- Axle for one rocking wing root in a flapping bird; it stays still while the wing turns on it.
- Going in from the front face of the front plate (0): plate bore 0.80 mm, from 0 to 1.2 mm; wing hub bore 0.86 mm, from 1.3 to 7.1; frame bore 0.79 mm, from 7.2 to 10.5, open at the back.
- It is pushed in from the front after the wing root and the plate are in place, and must also keep the plate from moving forward.
- The plate's eye is 2.8 mm across.
- All three bores are moulded in plastic, to 0.02 mm each way.
- Load: 6 N across the pin, reversing 17.5 times a second, through 55 degrees of rocking.
- Light grease, indoor and outdoor use.
- 40,000 a year.

Three bores in a row set the shank at 0.8 mm: size for size in the plate, running in the hub and 0.01 mm tight in the frame. Even with all 6 N at the middle of the 6 mm between plate and frame, bending is 6 x 6/4/0.050 = 180 MPa. That suits drawn 304 stainless, which also resists damp.

The shank is 10 mm long. It reaches 2.8 mm into the frame and stops 0.5 mm short of the back, so nothing sticks out there. A 0.15 mm chamfer leads it through the bores.

A smooth shank does not surely hold: a frame bore at its upper limit is 0.81 mm, which leaves the pin 0.01 mm loose, free to turn and to creep out forward. So the last 2 mm of the shank have a rolled straight knurl of twelve grooves, 0.83 mm across its crests. That is 0.02 mm tight in the widest frame bore and still passes the narrowest hub bore, 0.84 mm; in the plate it only scores fine grooves on its way through.

A head of 1.5 mm diameter and 0.45 high stops it on the plate and, as the knurl holds the shank, keeps the plate on. Cold heading forms this head from wire of the shank's own size, so no metal has to be turned away. The head's outer edge is rounded.

The model, in CadQuery:

```python
"""Hinge pin."""

import cadquery as cq

LEAD_IN = 0.15
PIN_D = 0.8
HINGE_PIN_L, HINGE_HEAD_D, HINGE_HEAD_H = 10, 1.5, 0.45
KNURL_L, KNURL_D, KNURL_GROOVES, KNURL_GROOVE_W = 2, 0.83, 12, 0.08  # rolled: the metal from the grooves raises the crests

head = cq.Workplane("XY").circle(HINGE_HEAD_D / 2).extrude(HINGE_HEAD_H).edges(">Z").fillet(HINGE_HEAD_H / 2)
shank = cq.Workplane("XY").circle(PIN_D / 2).extrude(-HINGE_PIN_L)

# the knurl's crests, which grip the frame
knurl = cq.Workplane("XY", origin=(0, 0, -HINGE_PIN_L)).circle(KNURL_D / 2).extrude(KNURL_L)
pin = head.union(shank).union(knurl).faces("<Z").edges().chamfer(LEAD_IN)

# the knurl's grooves
grooves = (
    cq.Workplane("XY", origin=(0, 0, -HINGE_PIN_L))
    .polarArray(KNURL_D / 2, 180 / KNURL_GROOVES, 360, KNURL_GROOVES)
    .polygon(4, KNURL_GROOVE_W * 2**0.5)
    .extrude(KNURL_L)
)

result = pin.cut(grooves)
```
